Design the housing of a robot's wrist, 1,500 a year. Datum: where bend axis (y, left) and roll axis (x, toward the tool) cross.

- Bend reducer: seat at y -62, facing right. Flange 80, pilot 45 x 5, eight M3 on 74.
- Roll reducer: seat at x 50, facing the tool, output face at x 74. Flange 70, pilot 36, eight M3 on 64.
- A pinion shaft parallel to y at x 24 runs in two 22 x 6 bearings, between y -22 and -43. Its 26 mm spur gear, at y -47 to -53, meshes with an equal one on the bend axis. Its bevel pinion drives the roll reducer's input.
- A fixed 13 mm sleeve enters along x from behind. Its 48 mm collar seats at x 7, held by four M3 on 41.
- The forearm starts at y -67.5.
- Each reducer is located by a 3 mm dowel on its screw circle, at the top (+z).
- A 3 mm gauge pin sets each joint's zero, in notches in the rims: bend at radius 52.5 toward +z, roll at radius 43 toward -y.

Spur and bevel gears have separate grease; the spurs get 2 g yearly from outside. Users want two pairs of M4 threads for clips. Peak torques are 44 N m (bend) and 23 N m (roll), with 6 kg of load.

Two reducers at right angles and a gear train between them make a compact body with thick and thin places. Gravity die casting in A356 gives that shape at 1,500 a year, and milling is left for faces, seats and bores.

The body is a 106 mm disc for the bend reducer, joined to a bell that widens from 76 to 87 mm round the roll reducer. Its 72 mm pocket leaves 7.5 mm of wall at the rim.

Bend pilot, spur chamber and bearing bore all open to the right. One set-up can cut them, which holds the 24 mm gear distance. The bearing bore is 22.01 mm, so the outer rings slide, and a circlip groove at y -43 keeps them in.

The disc ends at y -66, 1.5 mm from the forearm. A plugged M5 port in its edge leads to the spur chamber. That chamber cuts across the bend reducer's O-ring and leaves only 1.5 mm of seat under the flange's edge, so the O-ring can't seal there. It is left out, and the face is sealed with liquid gasket at assembly, which must be cleaned off and renewed whenever that reducer comes out. A recess round the sleeve's bore takes an O-ring that holds the bevel gears' grease. The clip threads lie on two flat pads on the disc.

The part in FreeCAD (millimetres):

```python
"""Wrist. J5 is the bend joint, J6 the roll joint."""

import math
import FreeCAD as App
import Part
from FreeCAD import Vector

LEAD_IN = 0.5
BEARING_SLIP = 0.01
PITCH = {3: 0.5, 4: 0.7}
J5_HUB_D = 106
SIZE_17 = {"d": 80, "flange_pcd": 74, "pilot_d": 45, "screw": 3, "seat_wall": 7}
SIZE_14 = {"flange_pcd": 64, "height": 24, "pilot_d": 36, "screw": 3, "seat_wall": 7, "pocket_d": 72}
ZERO_PIN, ZERO_NOTCHES = 3, {"J5": (52.5, 90), "J6": (43, 180)}
DISC_FACE = -40
DISC_BACK = -66
DISC_EDGE_R = 9
J5_SEAT_Y = -62
BELL_TOP, BELL_END, BELL_D, BELL_TOP_D, BELL_EDGE_R = 7, 74, 87, 76, 15
WRIST_PADS, PAD_PITCH, PAD_D, PAD_FACE = [(-9.5, 33.5), (-9.5, -33.5)], 10, 10, -42
GEAR_OFFSET = 24
CHAMBER_FLOOR, CHAMBER_D, PINION_SEAT, PINION_PASS_D, BELL_ROOF = -46, 29, -22, 20.4, 12
BEARING_6900 = (10, 22, 6, 13.8)
PINION_SPAN, CIRCLIP_GROOVE = 21, (23, 1.1)  # DIN 472, 22 x 1
WRIST_SLEEVE_D = 13
COLLAR_PCD = 41
O_RING_SEAT = (2, 1.2)
GREASE_PORT_Y = -56
GREASE_PLUG = (5, 6)
GREASE_DRILL = 4.2


def polar(r, angle):
    return r * math.cos(math.radians(angle)), r * math.sin(math.radians(angle))


def bolt_circle(d, count):
    return [polar(d / 2, 180 / count + 360 * k / count) for k in range(count)]


def facing_right(y, x=0):
    return App.Placement(Vector(x, y, 0), App.Rotation(Vector(1, 0, 0), 90))


def facing_left(y):
    return App.Placement(Vector(0, y, 0), App.Rotation(Vector(1, 0, 0), -90))


def facing_front(x, y=0):
    return App.Placement(Vector(x, y, 0), App.Rotation(Vector(1, 1, 1), 120))


def flipped(plane):
    return plane * App.Placement(Vector(0, 0, 0), App.Rotation(Vector(1, 0, 0), 180))


SEAT = {"J5": facing_right(J5_SEAT_Y), "J6": facing_front(BELL_END - SIZE_14["height"])}
RIMS = {"J5": facing_right(DISC_BACK), "J6": facing_front(BELL_END)}
CROWN = flipped(facing_front(BELL_TOP))
PAD_SCREWS = [(x + side * PAD_PITCH / 2, z) for x, z in WRIST_PADS for side in (1, -1)]


def disc(plane, d, z0, z1, spot=(0, 0)):
    cylinder = Part.makeCylinder(d / 2, abs(z1 - z0), Vector(spot[0], spot[1], min(z0, z1)))
    return cylinder.transformed(plane.toMatrix())


def tongue(plane, d, length, z0, z1, spot):
    """A round-ended bar, from (x, y) toward its angle."""
    x, y, angle = spot
    r = d / 2
    outline = Part.Wire([
        Part.LineSegment(Vector(0, -r, z0), Vector(length, -r, z0)).toShape(),
        Part.Arc(Vector(length, -r, z0), Vector(length + r, 0, z0), Vector(length, r, z0)).toShape(),
        Part.LineSegment(Vector(length, r, z0), Vector(0, r, z0)).toShape(),
        Part.Arc(Vector(0, r, z0), Vector(-r, 0, z0), Vector(0, -r, z0)).toShape(),
    ])
    bar = Part.Face(outline).extrude(Vector(0, 0, z1 - z0))
    place = plane * App.Placement(Vector(x, y, 0), App.Rotation(Vector(0, 0, 1), angle))
    return bar.transformed(place.toMatrix())


def turned(points, plane):
    """Revolves an outline of (radius, height) about the plane's normal; a third number rounds that corner."""
    corners = [Vector(p[0], 0, p[1]) for p in points]
    edges = []
    last = corners[-1]
    for k, corner in enumerate(corners):
        if len(points[k]) > 2:
            radius = points[k][2]
            before = (corners[k - 1] - corner).normalize()
            after = (corners[k + 1] - corner).normalize()
            inward = (before + after).normalize()
            half = before.getAngle(after) / 2
            start = corner + before * (radius / math.tan(half))
            middle = corner + inward * (radius / math.sin(half) - radius)
            end = corner + after * (radius / math.tan(half))
            edges.append(Part.LineSegment(last, start).toShape())
            edges.append(Part.Arc(start, middle, end).toShape())
            last = end
        else:
            edges.append(Part.LineSegment(last, corner).toShape())
            last = corner
    solid = Part.Face(Part.Wire(edges)).revolve(Vector(0, 0, 0), Vector(0, 0, 1), 360)
    return solid.transformed(plane.toMatrix())


def lead_in(plane, d):
    cone = Part.makeCone(d / 2 - 0.5, d / 2 + LEAD_IN + 0.5, LEAD_IN + 1, Vector(0, 0, -LEAD_IN - 0.5))
    return cone.transformed(plane.toMatrix())


def drill(plane, spots, d, depth, kind):
    """Kinds: "drill" is plain, "blind" is tapped, "dowel" is blind and reamed."""
    cutters = []
    for spot in spots:
        cutters.append(disc(plane, d, 0, -depth, spot))
        if kind == "blind":
            cutters.append(disc(plane, d - PITCH[d], 0, -depth - 3 * PITCH[d], spot))
        elif kind == "dowel":
            cutters.append(disc(plane, d - 0.2, 0, -depth - 1, spot))
    return cutters


def notch(joint):
    r, angle = ZERO_NOTCHES[joint]
    return tongue(RIMS[joint], ZERO_PIN, 5, 1, -ZERO_PIN, (*polar(r, angle), angle))


def seat_holes(joint, unit):
    return drill(SEAT[joint], bolt_circle(unit["flange_pcd"], 8), unit["screw"], unit["seat_wall"], "blind")


def seat_dowel(joint, unit):
    return drill(SEAT[joint], [polar(unit["flange_pcd"] / 2, 90)], unit["screw"], unit["seat_wall"], "dowel")


def wrist_outside():
    bell = turned([(0, BELL_TOP), (BELL_TOP_D / 2, BELL_TOP, BELL_EDGE_R), (BELL_D / 2, BELL_END - 4), (BELL_D / 2, BELL_END), (0, BELL_END)], facing_front(0))
    hub = turned([(0, DISC_BACK), (J5_HUB_D / 2, DISC_BACK), (J5_HUB_D / 2, DISC_FACE - 1, DISC_EDGE_R), (0, DISC_FACE + 2)], facing_left(0))
    gear_housing = tongue(facing_left(0), 32, 12, DISC_FACE - 12, -12, (GEAR_OFFSET, 0, 0))
    return bell.fuse(hub).fuse(gear_housing).removeSplitter()


GREASE_PORT = facing_front(J5_HUB_D / 2, GREASE_PORT_Y)
PINION_AXIS, PINION_BORE = facing_right(0, GEAR_OFFSET), BEARING_6900[1] + BEARING_SLIP
CIRCLIP_SEAT = facing_right(PINION_SEAT - PINION_SPAN, GEAR_OFFSET)

cutters = [
    # Seat of the J6 reducer, room of the bevel gears, and bore of the sleeve
    disc(SEAT["J6"], SIZE_14["pocket_d"], 0, SIZE_14["height"]),
    disc(facing_front(0), SIZE_14["pilot_d"], BELL_ROOF, BELL_END),
    disc(facing_front(0), WRIST_SLEEVE_D, 0, BELL_END),
    disc(CROWN, WRIST_SLEEVE_D + 2 * O_RING_SEAT[0], 0, -O_RING_SEAT[1]),
    lead_in(SEAT["J6"], SIZE_14["pilot_d"]),
    # Seat of the J5 reducer, chamber of the spur gears, and bore of the pinion's bearings
    # The chamber crosses the reducer's O-ring groove, so this seat gets liquid gasket instead
    disc(SEAT["J5"], SIZE_17["d"] + 1, 0, J5_SEAT_Y - DISC_BACK),
    disc(facing_right(CHAMBER_FLOOR), SIZE_17["pilot_d"], 0, 30),
    disc(PINION_AXIS, CHAMBER_D, -CHAMBER_FLOOR, -DISC_BACK),
    disc(PINION_AXIS, PINION_BORE, -PINION_SEAT, -DISC_BACK),
    disc(CIRCLIP_SEAT, CIRCLIP_GROOVE[0], 0, CIRCLIP_GROOVE[1]),
    disc(PINION_AXIS, PINION_PASS_D, 12, -DISC_BACK),
    lead_in(SEAT["J5"], SIZE_17["pilot_d"]),
    lead_in(facing_right(CHAMBER_FLOOR, GEAR_OFFSET), PINION_BORE),
]
# Bare pads for the user's clips
cutters += [tongue(facing_left(PAD_FACE), PAD_D, PAD_PITCH, 0, 3, (x - PAD_PITCH / 2, z, 0)) for x, z in WRIST_PADS]
cutters += [notch("J5"), notch("J6")]
cutters += seat_holes("J5", SIZE_17) + seat_dowel("J5", SIZE_17)
cutters += seat_holes("J6", SIZE_14) + seat_dowel("J6", SIZE_14)
cutters += drill(facing_left(PAD_FACE), PAD_SCREWS, 4, 6, "blind")
cutters += drill(CROWN, bolt_circle(COLLAR_PCD, 4), 3, 6, "blind")
cutters += drill(GREASE_PORT, [(0, 0)], GREASE_PLUG[0], GREASE_PLUG[1] + 2, "drill")
cutters += drill(GREASE_PORT, [(0, 0)], GREASE_DRILL, (J5_HUB_D - CHAMBER_D) / 2 - GEAR_OFFSET + 1, "drill")

part = wrist_outside()
for cutter in cutters:
    part = part.cut(cutter)

result = part.removeSplitter()
Part.show(result)
```
